Fifty small carriers a year are needed for a motor driver chip in a 16-pin dual-in-line package: two rows of eight pins, 7.62 mm apart at 2.54 mm pitch, under a body 19.3 mm long. The chip turns a robot's head motor, which draws 0.14 A. Four leads come from the controller and two go on to the motor, all soldered. The carrier sits on the flat outer face of a wooden tower wall 41.5 mm wide, and the chip's pins reach 2.4 mm below its seat. The place is dry and the wall must not be weakened by screws.

With one chip and six leads, the carrier can be small. I make it from FR4, 20 × 26 mm and 1.6 mm thick, which leaves over 3 mm beyond each end of the chip and fits well within the wall.

Sixteen 0.8 mm holes take the pins. The six leads have 1 mm holes in two columns, 7.5 mm either side of the middle. That is 3.7 mm outside the pin rows, so a lead can be soldered without touching the chip's joints, and 2.5 mm from the board's edge.

Solder does not take on bare FR4, and laminate with holes alone would join no lead to a pin. So the side towards the wall has copper, 0.035 mm thick and counted in the 1.6 mm: rings 1.6 mm across round the pin holes and 2 mm across round the lead holes, and tracks 0.4 mm wide from each lead to its pins, as the data sheet of the chip, an L293D, gives them. The supply goes to pins 1, 8 and 16, and ground to pins 4, 5, 12 and 13. Ground also goes to pin 9, which switches off the half of the chip that the motor doesn't use. No track crosses another, so copper on one side is enough. Where a track passes between two pins it clears their rings by only 0.27 mm, so a solder mask covers everything but the rings.

No fixing holes are needed. The strip between the pin rows is left free of holes, so a 5.5 mm wide piece of 2 mm foam tape can hold the board to the wall. It ends about 1 mm from the pins' centres, and its thickness keeps the pin ends 1.2 mm off the wood.

The model, in CadQuery:

```python
"""Neck driver board."""

import cadquery as cq

PCB_T = 1.6
DRIVER = (20, 26)
DRIVER_PADS = {"controller": [(-7.5, 7), (-7.5, -1), (-7.5, -5), (7.5, 9)], "motor": [(7.5, -2), (7.5, -6)]}
DIP_ROWS = 7.62
DIP_PITCH = 2.54
DIP_WAYS = 8
DIP_HOLE = 0.8
WIRE_HOLE = 1
COPPER_T = 0.035  # on the side towards the wall, within the board's thickness; the solder mask is not drawn
PIN_RING = 1.6
WIRE_RING = 2
TRACK_W = 0.4
RIM_X, RIM_Y = DRIVER[0] / 2 - 0.9, DRIVER[1] / 2 - 0.9  # where tracks run along the board's edges


def pin(n):
    """Where the chip's pin n stands, seen from the chip's side; its notch is at the +y end."""
    return (-DIP_ROWS / 2, (4.5 - n) * DIP_PITCH) if n <= DIP_WAYS else (DIP_ROWS / 2, (n - 12.5) * DIP_PITCH)


INPUT_1, GROUND, INPUT_2, SUPPLY = DRIVER_PADS["controller"]
MOTOR_1, MOTOR_2 = DRIVER_PADS["motor"]
TRACKS = [  # from point to point, each runs first along y, then along x
    [INPUT_1, pin(2)],
    [INPUT_2, pin(7)],
    [pin(3), (MOTOR_1[0], DIP_PITCH), MOTOR_1],
    [pin(6), (MOTOR_2[0], -2 * DIP_PITCH), MOTOR_2],
    [SUPPLY, pin(1)],  # by way of pin 16
    [SUPPLY, (RIM_X, SUPPLY[1]), (pin(8)[0], -3 * DIP_PITCH), pin(8)],
    [GROUND, pin(12), pin(13)],  # by way of pin 5
    [pin(5), pin(4)],
    [GROUND, (-RIM_X, GROUND[1]), (pin(9)[0], -RIM_Y), pin(9)],  # switches off the unused half
]

laminate = cq.Workplane("XY", origin=(0, 0, COPPER_T)).box(
    *DRIVER, PCB_T - COPPER_T, centered=(True, True, False)
)

# the copper, drawn in one with the laminate
copper = (
    cq.Sketch()
    .rarray(DIP_ROWS, DIP_PITCH, 2, DIP_WAYS)
    .circle(PIN_RING / 2)
    .reset()
    .push(sum(DRIVER_PADS.values(), []))
    .circle(WIRE_RING / 2)
    .reset()
)
for track in TRACKS:
    for (x, y), (to_x, to_y) in zip(track, track[1:]):
        copper = (
            copper.push([(x, (y + to_y) / 2)])
            .rect(TRACK_W, abs(to_y - y) + TRACK_W)
            .reset()
            .push([((x + to_x) / 2, to_y)])
            .rect(abs(to_x - x) + TRACK_W, TRACK_W)
            .reset()
        )
copper = copper.clean()

board = (
    laminate.union(cq.Workplane("XY").placeSketch(copper).extrude(COPPER_T))
    .copyWorkplane(cq.Workplane("XY", origin=(0, 0, PCB_T)))
    .rarray(DIP_ROWS, DIP_PITCH, 2, DIP_WAYS)
    .hole(DIP_HOLE)
    .pushPoints(sum(DRIVER_PADS.values(), []))
    .hole(WIRE_HOLE)
)

result = board
```
